- Sits between a crane carriage and the lifting mast below it, and sets the mast's working height for the customer's bay. For this bay it must fill 40 mm.
- Both neighbours are flat steel flanges with a common face of 130 x 174 mm.
- Four M12 screws pass up through it on a pattern of 80 x 138 mm, with the longer pitch along the 174 mm side.
- It carries the clamping of a mast of about 250 kg, and 3.1 kN m of tilting when the crane hits its stop.
- Laid on the mast by hand before that is hoisted. One per machine, 60 a year.

This is the piece that changes from bay to bay, so it should need no more than a saw and a drill. A length of 115 x 40 mm flat bar, cut to the flanges' 174 mm, does that. Another height means another bar and other screws, and the welded parts stay as they are.

The 115 mm width leaves 17.5 mm from each screw's centre to the edge. Tilting by 3.1 kN m across that width presses the edge with about 8 MPa, which is little for 6061-T6. Aluminium also keeps the block to 2.1 kg, where steel would weigh 6 kg, and someone has to lay it on the mast by hand.

The four holes are 13.5 mm, so the screws find their threads through the full 40 mm. The block is tumbled and anodised.

CAD program (CadQuery, mm):

```python
"""Packer. Its thickness sets the mast's working height."""

import cadquery as cq

CLEAR = {3: 3.4, 4: 4.5, 5: 5.5, 6: 6.6, 8: 9, 10: 11, 12: 13.5, 16: 17.5, 20: 22}
MAST_FLANGE = (130, 174)
MAST_SCREWS = (80, 138)
PACKER_W, PACKER_T = 115, 40

result = (
    cq.Workplane("XY")
    .box(PACKER_W, MAST_FLANGE[1], PACKER_T, centered=(True, True, False))
    .faces(">Z")
    .workplane(origin=(0, 0, PACKER_T))
    .rarray(*MAST_SCREWS, 2, 2)
    .hole(CLEAR[12])
)
```
